- The part that opens and shuts a quarter-turn valve for nitrogen or dry air. Its centre, on the pipe's axis, is the datum.
- Passage: 9 mm bore on both sides, to be left clear when open.
- Seats: two PTFE rings, one upstream and one downstream, hollowed to a 9 mm radius about the datum. They touch between 9 and 12.9 mm diameter.
- Room: a 19 mm bore along the pipe.
- Stem: enters square to the pipe. Its tang is 2.9 mm thick and 8.95 mm wide, and ends 6.5 mm from the datum. In the shut valve the tang's width lies along the pipe.
- The stem can't move sideways, yet in the shut valve the gas must press this part onto the downstream seat.
- Motion: 90 degrees, by hand, with at most 4.25 N m (50 N at 85 mm).
- Load: 35 bar, or 3.5 x 130 mm² = 455 N when shut.
- 1,000 a year.

An 18 mm sphere fits the seats' 9 mm radius and clears the room by 0.5 mm all round. A 9 mm hole through it continues the passage on both sides without a step.

The stem's slot is 3 mm wide and runs right across the top, square to the hole. In the shut valve it therefore lies along the pipe, and the ball can slide on the tang until the gas holds it on the downstream seat. A closed pocket would hang that 455 N on the stem instead. On the seat the force spreads to 455 / 66 mm² = 7 MPa.

The slot's floor is 6.3 mm from the centre: 0.2 mm below the tang's end, and 1.8 mm above the hole.

The mouths of the hole are rounded by 0.4 mm, because they wipe across soft PTFE at every turn. The slot's ends wipe it too: the slot's floor is 6.3 mm from the pipe's axis, and the seats touch the ball out to 6.43 mm. Sharp edges would shave the outer 0.13 mm of the seats, so the slot's edges are rounded by 0.2 mm where they meet the sphere. About 1.7 mm of the seat's width is left to seal beside the slot. The corners of the slot's floor have the same radius, so that the rounding runs on past them without a crease. They end level with the tang's end, and leave the tang its play.

It is turned from 316L with stock left on the sphere, slotted, ground, rounded at the slot's edges, then lapped, as any scratch across a seat is a leak.

The part in build123d (millimetres):

```python
"""Ball."""

import math
from build123d import *


class BALL:
    d, bore, edge = 18, 9, 0.4
    slot, slot_floor, slot_edge = 3, 6.3, 0.2
    cavity, seat_face, seat_back = 19, 6.3, 9.5


def outline(plane, *points):
    """A closed outline. (u, v, r) rounds that corner; (u, v, um, vm) is reached by an arc through (um, vm)."""
    with BuildSketch(plane) as sketch:
        with BuildLine():
            for a, b in zip(points, points[1:] + points[:1]):
                if len(b) == 4:
                    ThreePointArc(a[:2], b[2:], b[:2])
                elif math.dist(a[:2], b[:2]) > 1e-6:
                    Line(a[:2], b[:2])
        make_face()
        for u, v, r in (p for p in points if len(p) == 3):
            fillet(sketch.vertices().sort_by_distance((u, v, 0))[0], r)
    return sketch.sketch


stock = 0

r = BALL.d / 2 + stock
mouth = math.sqrt(r ** 2 - BALL.bore ** 2 / 4)
with BuildPart() as part:
    with BuildSketch() as half:
        add(outline(Plane.XY, (-mouth, BALL.bore / 2), (mouth, BALL.bore / 2, 0, r)))
        fillet(half.vertices(), BALL.edge)  # these edges wipe the seats
    revolve(axis=Axis.X)
    side, floor, edge = BALL.slot / 2, BALL.slot_floor, BALL.slot_edge
    # The shut ball floats along this slot into its seat
    extrude(outline(Plane.XZ, (-side, BALL.d), (-side, floor, edge), (side, floor, edge), (side, BALL.d)), r, both=True,
            mode=Mode.SUBTRACT)
    rim = part.faces().filter_by(GeomType.SPHERE)[0].edges().filter_by_position(Axis.Z, floor / 2, BALL.d)
    fillet(rim, edge)  # the slot's ends wipe the seats too

result = part.part
```
